This is the foot of a six-axis robot arm that is bolted to carts and moved often. Heights are from the mounting face, on the arm's vertical axis.

- Cart: four M8 bolts on a 100 mm square; two 6 mm dowels 108 mm apart on the centre line from side to side; pad 140 mm square.
- First joint: a fixed spigot, 100 mm across, enters from above, from height 71.5 down to 55.5. It has sixteen M4 tapped holes round it at height 63 and a 3.03 mm notch in its end, midway between two of them and a quarter turn clockwise from the rear, seen from above. A 1.5 mm O-ring round its top seals it in its bore. A turning housing begins at 72.
- A rubber band, 116 mm outside, covers that coupling from 55 up, on a 112 mm seat.
- Rear: a supply socket, M20 × 1.5 with a 26 mm shoulder.
- Inside: room for a loop of harness 30 mm out from the axis, an inline plug and an M4 earth screw.
- Peak moment 204 N m, overturning or twisting. Splashing coolant.
- 500 a year.

The part is a cup on a plate, open at the top, so I cast it in A356 in a gravity die. The cavity narrows by 2 mm a side toward its 6 mm floor, and a steel core draws straight out.

The foot is 124 mm square and 10 mm thick, inside the pad. Overturning toward a corner pulls 204/0.141 = 1.4 kN on one bolt, which is light for M8. Spot faces of 18 mm seat the washers.

The collar is bored to 100 mm and is 112 outside. Its 6 mm wall takes countersunk M4 heads flush, and a pressed 3 mm pin meets the notch. A box blended into the rear gives the socket a flat, milled seat and about 12 mm of metal for its thread.

The earth screw has its own boss, whose top is 14 mm above the mounting face. Its blind hole stops over 4 mm above that face, so no coolant gets in from below. The foot's flanks have 1.5° of draft.

CAD program (FreeCAD, mm):

```python
"""Base."""

import math

import FreeCAD as App
import Part
from FreeCAD import Vector

SHOULDER_HEIGHT = 158
PRESS = 0.02  # a pin's diameter over that of its pressed seat
GAP = 0.5  # between the end of a collar and the next housing
PIN = 3
PIN_SETBACK = 2.5
PIN_SEAT = PIN - PRESS  # reamed H7, so that an m6 pin is 0.012 to 0.028 tight
TICK, TICK_DEPTH, TICK_ANGLES = 1, 0.3, (90, 270)  # zero marks under the band
CAST_STOCK = 1.5
PITCH = {2: 0.4, 2.5: 0.45, 3: 0.5, 4: 0.7, 6: 1}
CLEARANCE = {2: 2.4, 2.5: 2.9, 3: 3.4, 4: 4.5}
SUNK_HEAD = {3: 6.72, 4: 8.96}  # ISO 10642


class Large:
    """Axes 1 to 3. Depths (_z) run from the housing's front face toward its cap."""
    radius, front, band = 58, 86, 17
    collar, spigot, spigot_length, skirt = 112, 100, 16, 110.6
    coupling_count, coupling_d = 16, 4
    coupling_z = -9
    # depths that follow from the others
    flange_z = -GAP - spigot_length
    socket_z = flange_z - 1  # floor of the collar's bore


FOOT, FOOT_THICK, FOOT_CORNER, FOOT_DRAFT = 124, 10, 12, 1.5
FOOT_BOLTS, FOOT_HOLE, FOOT_SPOT, FOOT_SPOT_DEPTH = 100, 9, 18, 1.5  # four M8 floor bolts with ISO 7089 washers
FOOT_EDGE = 0.5  # chamfer round the mounting face, the bolts' seats and the mouths of the holes
DOWELS, DOWEL, DOWEL_DEPTH = 108, 6, 6  # two floor dowels
PEDESTAL_TOP = SHOULDER_HEIGHT - Large.front - Large.band
PEDESTAL = 113.5  # across its top
SHROUD, SHROUD_SHIFT, SHROUD_HEIGHT, SHROUD_SLOPE = 117, 2.5, 31, 17  # the swelling, whose crest rises toward the socket box
FOOT_BLEND = 2
BOX_WIDTH, BOX_HEIGHT, BOX_CORNER, BOX_BLEND = 60, 47, 6, 5
BASE_FLOOR = 6
SOCKET_Z = 26
SOCKET_THREAD = 20
SOCKET_SEAT = 27
SOCKET_SEAT_Y = 59
EARTH_AT, EARTH_BOSS, EARTH_HEIGHT, EARTH_SCREW, EARTH_THREAD = (-22, 20), 12, 14, 4, 7

ORIGIN = Vector(0, 0, 0)
X, Y, Z = Vector(1, 0, 0), Vector(0, 1, 0), Vector(0, 0, 1)


def placed(shape, place):
    return shape.transformed(place.toMatrix())


def chamfered(corners):
    """Corners (r, z), or (r, z, chamfer), as plain points."""
    points = []
    for before, corner, after in zip([corners[-1], *corners], corners, [*corners[1:], corners[0]]):
        for other in (before, after) if len(corner) > 2 else (None,):
            share = corner[2] / math.dist(corner[:2], other[:2]) if other else 0
            points.append(tuple(c + (o - c) * share for c, o in zip(corner[:2], other or corner)))
    return points


def half_section(corners):
    points = [Vector(r, 0, z) for r, z in chamfered(corners)]
    return Part.Face(Part.makePolygon(points + points[:1]))


def round_body(corners):
    return half_section(corners).revolve(ORIGIN, Z, 360)


def rod(d, z0, z1):
    return Part.makeCylinder(d / 2, z1 - z0, Vector(0, 0, z0))


def round_ended(r0, r1, width, z0, z1):
    """A slot along x, with its round end about r0."""
    slot = Part.makeBox(abs(r1 - r0), width, z1 - z0, Vector(min(r0, r1), -width / 2, z0))
    return slot.fuse(rod(width, z0, z1).translated(Vector(r0, 0, 0))).removeSplitter()


def outline(arcs, inset=0, z=0):
    """A smooth profile of arcs (x, y, radius, start, end), joined by lines.

    The angles are those of the outward normal, and a hollow arc has a negative radius.
    """
    curves = []
    for x, y, radius, start, end in arcs:
        r = radius - inset
        angles = [math.radians(a) for a in (start, (start + end) / 2, end)]
        curves.append([Vector(x + r * math.cos(a), y + r * math.sin(a), z) for a in angles])
    edges = []
    for before, points in zip([curves[-1], *curves], curves):
        if before[2].distanceToPoint(points[0]) > 1e-6:
            edges.append(Part.LineSegment(before[2], points[0]).toShape())
        edges.append(Part.Arc(*points).toShape())
    return Part.Wire(edges)


def rounded_square(width, corner):
    c = width / 2 - corner
    return [(x * c, y * c, corner, a, a + 90) for x, y, a in ((1, 1, 0), (-1, 1, 90), (-1, -1, 180), (1, -1, 270))]


def drafted(arcs, height):
    inset = height * math.tan(math.radians(FOOT_DRAFT))
    return Part.makeLoft([outline(arcs), outline(arcs, inset, height)], True, True)


def point_of(d):
    """Height of a 118 degree drill point."""
    return d / 2 / math.tan(math.radians(59))


def tap_depths(d, thread):
    """Tap drill, and how deep its full diameter goes."""
    return d - PITCH[d], thread + 2 * PITCH[d]


def tapped_hole(d, thread):
    """A blind thread, down from z = 0."""
    core, depth = tap_depths(d, thread)
    return round_body([(0, 0), (d / 2, 0), (d / 2, -thread), (core / 2, -thread), (core / 2, -depth), (0, -depth - point_of(core))])


def blind_hole(d, depth):
    return round_body([(0, 1), (d / 2, 1), (d / 2, -depth), (0, -depth - point_of(d))])


def sunk_hole(d, head, depth):
    """A 90 degree countersink that is `head` across at z = 0."""
    return round_body([(0, 0.1), (head / 2 + 0.1, 0.1), (d / 2, (d - head) / 2), (d / 2, -depth), (0, -depth)])


def spaced(count, start=0.5):
    return [360 * (k + start) / count for k in range(count)]


def radial(radius, angles, z):
    """Places on a round face, with z pointing outward."""
    outward = App.Placement(Vector(radius, 0, z), App.Rotation(Y, 90))
    return [App.Placement(ORIGIN, App.Rotation(Z, a)) * outward for a in angles]


def coupling_places(j, radius):
    return radial(radius, spaced(j.coupling_count), j.coupling_z)


def pin_place(j):
    return radial(j.collar / 2, [0], j.flange_z + PIN_SETBACK)[0]


def zero_ticks(j):
    """From its round end to its open one: the mark on the housing's front face, and that on the collar's end. They meet when the axis stands at zero."""
    return (j.radius - 1.2, j.skirt / 2 - 1), (j.collar / 2 - 0.7, j.collar / 2 + 1)


def collar_body(j):
    return round_body([(0, -j.band), (j.collar / 2, -j.band), (j.collar / 2, -GAP, 0.3), (0, -GAP)])


def collar_cuts(j):
    """The bore with its lead-in, the seat of the index pin, the screw holes and the zero marks."""
    r, wall = j.spigot / 2, (j.collar - j.spigot) / 2
    bore = round_body([(0, j.socket_z), (r, j.socket_z), (r, -GAP - 0.4), (r + 0.4, -GAP), (r + 0.4, 0), (0, 0)])
    hole = sunk_hole(CLEARANCE[j.coupling_d], SUNK_HEAD[j.coupling_d], wall + 1)
    tick = round_ended(*zero_ticks(j)[1], TICK, -GAP - TICK_DEPTH, 0)
    return [
        bore,
        placed(rod(PIN_SEAT, -wall - 1, 0.1), pin_place(j)),
        *(placed(hole, place) for place in coupling_places(j, j.collar / 2)),
        *(tick.rotated(ORIGIN, Z, angle) for angle in TICK_ANGLES),
    ]


BASE_COLLAR = Vector(0, 0, SHOULDER_HEIGHT - Large.front)
SOCKET_PLACE = App.Placement(Vector(0, SOCKET_SEAT_Y, SOCKET_Z), App.Rotation(X, -90))
FOOT_CORNERS = [(x * FOOT_BOLTS / 2, y * FOOT_BOLTS / 2) for x, y in ((1, 1), (-1, 1), (-1, -1), (1, -1))]
DOWEL_SPOTS = [(-DOWELS / 2, 0), (DOWELS / 2, 0)]


def hoop(d, y, z, slope=0):
    """A slanted section of an upright cylinder."""
    ellipse = Part.Ellipse(ORIGIN, d / 2 / math.cos(math.radians(slope)), d / 2).toShape()
    place = App.Placement(Vector(0, y, z), App.Rotation(X, slope) * App.Rotation(Z, -90))
    return Part.Wire([placed(ellipse, place)])


def pedestal():
    """The swelling runs out into the pedestal above its crest."""
    crest = SHROUD - 2 * SHROUD_HEIGHT * math.tan(math.radians(FOOT_DRAFT))
    column = round_body([(0, 1), (PEDESTAL / 2 + 0.9, 1), (PEDESTAL / 2, PEDESTAL_TOP), (0, PEDESTAL_TOP)])
    swelling = Part.makeLoft([
        hoop(SHROUD, SHROUD_SHIFT, 1),
        hoop(crest, SHROUD_SHIFT - 0.4, SHROUD_HEIGHT, SHROUD_SLOPE),
        hoop(PEDESTAL - 0.6, 0, PEDESTAL_TOP - 0.5),
    ], True, True)
    return column.fuse(swelling).removeSplitter()


def socket_box():
    """Its flanks blend into the swelling."""
    swelling, corner = SHROUD / 2 - 0.15, 2 * BOX_CORNER
    # where the swelling's arc ends, at the inner corner and at the blend
    corner_x, blend_x = BOX_WIDTH / 2 + 2.5 * BOX_BLEND - corner, BOX_WIDTH / 2 + BOX_BLEND
    corner_angle = math.acos(corner_x / (swelling - corner))
    blend_angle = math.acos(blend_x / (swelling + BOX_BLEND))
    corner_y = SHROUD_SHIFT + (swelling - corner) * math.sin(corner_angle)
    blend_y = SHROUD_SHIFT + (swelling + BOX_BLEND) * math.sin(blend_angle)
    a, b = math.degrees(corner_angle), math.degrees(blend_angle)
    right = [
        (corner_x, corner, corner, -90, 0),
        (corner_x, corner_y, corner, 0, a),
        (0, SHROUD_SHIFT, swelling, a, b),
        (blend_x, blend_y, -BOX_BLEND, b, 0),
        (BOX_WIDTH / 2 - BOX_CORNER, FOOT / 2 - BOX_CORNER, BOX_CORNER, 0, 90),
    ]
    left = [(-x, y, r, 180 - end, 180 - start) for x, y, r, start, end in reversed(right)]
    box = drafted(right + left, BOX_HEIGHT)
    return box.makeFillet(3, [e for e in box.Edges if e.CenterOfMass.z > BOX_HEIGHT - 0.01])


def blended_into_foot(body):
    column = body.fuse(rod(2 * FOOT, 1, FOOT_THICK)).removeSplitter()
    column = column.makeFillet(FOOT_BLEND, [
        e for e in column.Edges
        if abs(e.CenterOfMass.z - FOOT_THICK) < 0.01 and e.Vertexes[0].Point.Length < FOOT
    ])
    # inside the foot's rounded edge
    inside = Part.Face(outline(rounded_square(FOOT - 3.6, FOOT_CORNER))).extrude(Vector(0, 0, SHOULDER_HEIGHT))
    return column.common(inside)


def base_body():
    """The outside as cast, up to the band."""
    body = drafted(rounded_square(FOOT, FOOT_CORNER), FOOT_THICK)
    body = body.makeFillet(1.5, [e for e in body.Edges if e.CenterOfMass.z > FOOT_THICK - 0.01])
    body = body.fuse(blended_into_foot(pedestal())).removeSplitter()
    box = socket_box()
    blend = blended_into_foot(box).cut(box)
    body = body.fuse(box.fuse(blend)).removeSplitter()
    # a dish at each bolt, whose flank stays as the chamfer of the spot face
    dish = round_body([(0, -FOOT_EDGE), (FOOT_SPOT / 2, -FOOT_EDGE), (FOOT_SPOT / 2 + FOOT_EDGE, 0), (FOOT_SPOT / 2 + FOOT_EDGE + 0.2, 2), (0, 2)])
    return body.cut([dish.translated(Vector(x, y, FOOT_THICK)) for x, y in FOOT_CORNERS])


def base_room():
    """The cup under the output flange, with the boss for the earth screw."""
    mouth, top = Large.spigot / 2 - CAST_STOCK, BASE_COLLAR.z + 5
    cup = round_body([(0, BASE_FLOOR), (mouth - 2, BASE_FLOOR, 4), (mouth, top), (0, top)])
    return cup.cut(Part.makeCone(EARTH_BOSS / 2 + 2, EARTH_BOSS / 2, EARTH_HEIGHT + 1, Vector(*EARTH_AT, 0)))


base = base_body().fuse(collar_body(Large).translated(BASE_COLLAR)).removeSplitter()
base = base.cut(base_room())
base = base.cut([cut.translated(BASE_COLLAR) for cut in collar_cuts(Large)])

bolt_hole = rod(FOOT_SPOT, 0, 6).fuse(sunk_hole(FOOT_HOLE, FOOT_HOLE + 2 * FOOT_EDGE, FOOT_THICK))
base = base.cut([bolt_hole.translated(Vector(x, y, FOOT_THICK - FOOT_SPOT_DEPTH)) for x, y in FOOT_CORNERS])

dowel_hole = blind_hole(DOWEL, DOWEL_DEPTH + 1).rotated(ORIGIN, X, 180)
base = base.cut([dowel_hole.translated(Vector(x, y, 0)) for x, y in DOWEL_SPOTS])

base = base.makeChamfer(FOOT_EDGE, [e for e in base.Edges if abs(e.CenterOfMass.z) < 0.01])

socket = rod(SOCKET_SEAT, 0, 10).fuse(rod(SOCKET_THREAD, -18, 0))
base = base.cut(placed(socket, SOCKET_PLACE))

earth = rod(EARTH_BOSS + 2, 0, 3).fuse(tapped_hole(EARTH_SCREW, EARTH_THREAD))
base = base.cut(earth.translated(Vector(*EARTH_AT, EARTH_HEIGHT)))

result = base
Part.show(result)
```
